Please close the gearbox of a robot's right swinging wheel arm. Positions are (x, z), x forward, in mm from the wheel axle's foot on the floor; levels are measured outboard from the robot's middle.

The inner half ends at level 132.5, with a 1 mm lip inside its edge and screw pilots at (−21, 21), (−19.5, 53), (62.5, 58.5) and (60, 19.5). Inside turn:
- output gear, radius 20.2 at (0, 36), to level 134.6, its axle in a 9 x 6 bush from 134.8
- second gear, radius 18.7 at (25.1, 42.7), to 139.8, on a 4 mm pin ending at 141.4
- first gear, radius 13.6 at (44.8, 31.4), to 132.9; its 5.5 radius pinion goes on to 139.8, on a 2 mm pin ending at 141.3
- motor pinion at (51.5, 45.6), to 133.2

The arm pivots on a 4 mm pin at (72, 22). A 9 N spring pulls rearward at (56, 69.3). Room ends at level 142.8, falling from x 54 on to 139.4 at x 66; from there forward the housing's cheek stands at 136.4 beside the pivot. Yearly need: 15,000.

The room tapers toward the front, and so do the gears: only the thin first stage lies there. So the lid has two heights. It is 135.8 over the whole outline and rises to 142 only round the output gear, the second gear and the small pinion. Walls are 2 mm, but 0.95 over the first 1.3 mm from the joint, where they lap the inner half's lip.

I mould it in glass-filled PA6, which holds bearing positions and stands grease. The bush presses into an 8.92 mm seat. The gear pins' outer ends slip into bores 0.05 over size, so the lid goes on without forcing them, and 0.5 mm bosses outside keep material over their ends.

The spring's horn is part of the lid, 7 mm wide and 3 thick. With 9 N about 11 mm above its root it sees 9 × 10.8/24.5 = 4 MPa. Its hole is 2.4 mm, like those for the four screws.

A short barrel at the pivot, bored 4.2 mm, gives the arm its outboard bearing.

The model, in CadQuery:

```python
"""Right outer case. Here x and y are the brief's x and z, and z is its level."""

from math import acos, atan2, cos, degrees, dist, radians, sin
import cadquery as cq

DRAFT = 1
LEAD_IN = 0.3
SMALL_BOSS_D = 5.5
SMALL_CLEAR = 2.4
WHEEL_D = 72
AXLE = (0, WHEEL_D / 2)
PIVOT = (72, 22)
STAGES = [(0.5, 10, 53, 0.4), (0.7, 13, 52, 0.3), (1, 13, 39, 0.3)]
SHAFT_BEARINGS = (65, -30, 15)  # direction of each stage from its wheel to its pinion
FIRST_PIN, SECOND_PIN = (2, 14, 127.3), (4, 18, 123.4)  # diameter, length and inner end
CASE_SPLIT = 132.5
CASE_LOW = 135.8
CASE_OUT = 142
CASE_WALL = 2
CASE_EARS = [(-21, 21), (-19.5, 53), (62.5, 58.5), (60, 19.5)]
BARREL_D = 8.5
BARREL_OUT = 136.1
PIVOT_BORE = 4.2
BUSH_D = 9
BUSH_SEAT = 8.92
BUSH_L = 6
OUTER_BUSH = 134.8
HORN = (56, 69.3)
HORN_R = 3.5


def polar(r, angle, centre=(0, 0)):
    return centre[0] + r * cos(radians(angle)), centre[1] + r * sin(radians(angle))


SPANS = [m * (a + b) / 2 for m, a, b, _ in STAGES]
SECOND = polar(SPANS[2], SHAFT_BEARINGS[2], AXLE)
FIRST = polar(SPANS[1], SHAFT_BEARINGS[1], SECOND)
MOTOR = polar(SPANS[0], SHAFT_BEARINGS[0], FIRST)


def discs(d, centres):
    return cq.Workplane("XY").pushPoints(centres).circle(d / 2)


def belt(circles):
    """The outline of a belt laid round circles (centre, radius), given anticlockwise."""
    pairs = list(zip(circles, [*circles[1:], circles[0]]))
    ways = [degrees(atan2(b[1] - a[1], b[0] - a[0]) - acos((ra - rb) / dist(a, b))) for (a, ra), (b, rb) in pairs]
    first, r = circles[0]
    outline = cq.Workplane("XY").moveTo(*polar(r, ways[-1], first))
    for k, ((a, ra), (b, rb)) in enumerate(pairs):
        wrap = (ways[k] - ways[k - 1]) % 360
        outline = outline.threePointArc(polar(ra, ways[k - 1] + wrap / 2, a), polar(ra, ways[k], a))
        outline = outline.lineTo(*polar(rb, ways[k], b))
    return outline.close()


def rise(outline, z0, z1, taper=DRAFT):
    """Extrudes the outline from height z0 to z1, up or down, narrowing by the draft angle."""
    return outline.extrude(z1 - z0, taper=taper).translate((0, 0, z0))


def bore(d, centres, z0, z1, lead=LEAD_IN):
    """Straight holes with a lead-in at z0."""
    neck = z0 + (lead if z1 > z0 else -lead)
    return rise(discs(d + 2 * lead, centres), z0, neck, 45).union(rise(discs(d, centres), neck, z1, 0))


def tip_radius(stage, wheel):
    module, small, large, shift = STAGES[stage]
    return module * (large / 2 + 1 - shift if wheel else small / 2 + 1 + shift)


def case_plan(inset, tall=False):
    """The gearcase round all its gears; the tall part leaves out the first stage."""
    room = 1 + CASE_WALL - inset
    front = [(FIRST, tip_radius(1, False) + room)] if tall else [(FIRST, tip_radius(0, True) + room), (MOTOR, 12 + room)]
    return belt([(AXLE, tip_radius(2, True) + room), *front, (SECOND, tip_radius(1, True) + room)])


p = (
    rise(case_plan(0), CASE_SPLIT, CASE_LOW)
    .union(rise(case_plan(0, tall=True), CASE_SPLIT, CASE_OUT))
    .union(rise(discs(SMALL_BOSS_D + 0.5, CASE_EARS), CASE_SPLIT, CASE_LOW))
    .union(rise(belt([((HORN[0] + 1, 58.5), HORN_R), (HORN, HORN_R)]), CASE_SPLIT, CASE_LOW - 0.3))
    .union(rise(belt([(CASE_EARS[3], 2.5), (PIVOT, 3.5), (polar(12, 0, FIRST), 3)]), CASE_SPLIT, CASE_LOW - 0.6))
    .union(rise(discs(BARREL_D, [PIVOT]), CASE_SPLIT, BARREL_OUT))
    .cut(bore(PIVOT_BORE, [PIVOT], BARREL_OUT, CASE_SPLIT))
    .cut(rise(case_plan(0.95), CASE_SPLIT, CASE_LOW - CASE_WALL))
    .cut(rise(case_plan(CASE_WALL, tall=True), CASE_SPLIT, CASE_OUT - CASE_WALL))
    .union(rise(discs(BUSH_D + 3.6, [AXLE]), CASE_OUT - CASE_WALL, OUTER_BUSH + 0.2))
    .cut(bore(BUSH_SEAT, [AXLE], OUTER_BUSH + 0.2, OUTER_BUSH + BUSH_L))
)
for (d, long, start), place in ((FIRST_PIN, FIRST), (SECOND_PIN, SECOND)):
    p = p.union(rise(discs(d + 4, [place]), CASE_OUT, CASE_OUT + 0.5))
    p = p.cut(bore(d + 0.05, [place], CASE_OUT - CASE_WALL, start + long + 0.1))

result = p.cut(rise(discs(SMALL_CLEAR, [*CASE_EARS, HORN]), CASE_SPLIT, CASE_LOW, 0))
```
